- Scrubbing surface for the front roller of a pool robot, made as short rings in a row: eleven per machine, 440,000 a year.
- Tube: 50 mm across and 274 mm long, with two opposite grooves along it, 4.2 mm wide and 2 mm deep. The rings fill its length.
- The roller turns at 110 rpm while the machine travels at 11.3 m/min, in both directions.
- Its axis is 33.7 mm above the floor. The chassis leaves a hollow of 38 mm radius round it.
- The machine weighs only 6.6 N in water and must stand on its tracks, so the whole row has to give way under less than 3 N.
- Fitted by hand from the tube's end, without glue.
- Chlorinated water, grit.

The bristles must touch the floor yet not carry the machine. Fifteen fins of soft TPE, Shore 50 A, reach a radius of 34.5 mm as moulded and about 34.9 mm once the ring is stretched on its tube: 1.2 mm past the floor and 3.1 mm short of the chassis. Each stands 7 mm above the hub and tapers from 1.4 mm at the root to 0.8 mm at the tip. I expect the row to fold under 3 N; that is to be tested.

Each ring is 24.9 mm long, so eleven make 273.9 mm. The fins stop 1.2 mm short of one end, which leaves slits between rings and lets neighbouring fins bend separately.

The bore is 49.2 mm, stretched onto the 50 mm tube, and two inner beads drop into the grooves to carry the torque. A 45° lead-in starts the ring by hand. Ring and fins draw along the axis with 0.5° of draft, so the fins get 0.4 mm thinner toward one end: there they measure 1.0 mm at the root and only 0.4 mm at the tip.

CAD program (build123d, mm):

```python
"""Active brush."""

import math
from build123d import *

CUT = Mode.SUBTRACT
TUBE_R = 25
SKIN_R = 27.5
FINS = 15
FRONT_FIN_R = 34.5
FIN_ROOT = 1.4
FIN_TIP = 0.8
RING_LONG = 24.9
SLIT_WIDE = 1.2
FRONT_FIN_ANGLE = 13


def tan(degrees):
    return math.tan(math.radians(degrees))


def polar(r, degrees, centre=(0, 0)):
    return centre[0] + r * math.cos(math.radians(degrees)), centre[1] + r * math.sin(math.radians(degrees))


def chain(steps):
    """A closed wire: each step is (start,) for a line or (start, middle) for an arc, and ends at the next start."""
    edges = []
    for step, following in zip(steps, steps[1:] + steps[:1]):
        a, b = Vector(step[0]), Vector(following[0])
        if len(step) > 1 and (Vector(step[1]) - a).cross(b - a).length > 1e-4:
            edges.append(Edge.make_three_point_arc(a, step[1], b))
        elif (b - a).length > 1e-6:
            edges.append(Edge.make_line(a, b))
    return Wire(edges)


def sketch(points, height=0, on=Plane.XY):
    """A face from corners (x, y[, radius]), at a height over a plane."""
    flat, steps = [Vector(p[0], p[1], height) for p in points], []
    for k, p in enumerate(flat):
        r = points[k][2] if len(points[k]) > 2 else 0
        a, b = (flat[k - 1] - p).normalized(), (flat[(k + 1) % len(flat)] - p).normalized()
        half = math.acos(max(-1, min(1, a.dot(b)))) / 2
        if r:
            reach = r / math.tan(half)
            steps += [(p + a * reach, p + (a + b).normalized() * (r / math.sin(half) - r)), (p + b * reach,)]
        else:
            steps.append((p,))
    return Face(chain([tuple(on.from_local_coords(p) for p in step) for step in steps]))


def turned(profile, at=(0, 0), on=Plane.XY, mode=Mode.ADD):
    """Revolves (radius, height[, corner radius]) about the plane's normal through a point."""
    origin = on.from_local_coords((at[0], at[1], 0))
    return revolve(sketch(profile, on=Plane(origin, on.x_dir, -on.y_dir)), Axis(origin, on.z_dir), mode=mode)


def pin(at, d, start, end, draft=0, on=Plane.XY, mode=Mode.ADD):
    """A round boss or hole, d across at its start."""
    return turned([(0, start), (d / 2, start), (d / 2 - abs(end - start) * tan(draft), end), (0, end)], at, on, mode)


def hole(at, d, start, end, draft=0, on=Plane.XY):
    return pin(at, d, start, end, draft, on, CUT)


def fin_profile(reach, first, z):
    """Hub and fins, which thin along the ring by their draft."""
    less, steps = z * tan(0.5), []
    hub, root, tip = SKIN_R - less, FIN_ROOT / 2 - less, FIN_TIP / 2 - less
    for k in range(FINS):
        at = lambda r, off: (*polar(r, 360 * k / FINS + first + math.degrees(math.asin(off / r))), z)
        steps += [(at(hub, -root),), (at(reach - less, -tip),), (at(reach - less, tip),), (at(hub, root), (*polar(hub, 360 * (k + 0.5) / FINS + first), z))]
    return Face(chain(steps))


def keyed(radius, half, floor, z):
    """A circle with two opposite notches."""
    x = math.sqrt(radius ** 2 - half ** 2)
    steps = [step for s in (1, -1) for step in (((s * x, -s * half, z),), ((s * floor, -s * half, z),), ((s * floor, s * half, z),), ((s * x, s * half, z), (0, s * radius, z)))]
    return Face(chain(steps))


reach = FRONT_FIN_R
first = FRONT_FIN_ANGLE

fins_end, bore = RING_LONG - SLIT_WIDE, TUBE_R - 0.4  # stretched 2 % on its tube
with BuildPart() as part:
    loft([fin_profile(reach, first, z) for z in (0, fins_end)], ruled=True)
    pin((0, 0), 2 * SKIN_R - 0.6, fins_end, RING_LONG)
    loft([keyed(bore - e, 2 + e, TUBE_R - 1.7 - e, z) for z, e in ((0, 0), (RING_LONG, RING_LONG * tan(0.5)))], ruled=True, mode=CUT)
    hole((0, 0), 2 * TUBE_R + 1.2, 0, 2.5, 45)  # leads it onto the tube

result = part.part
```
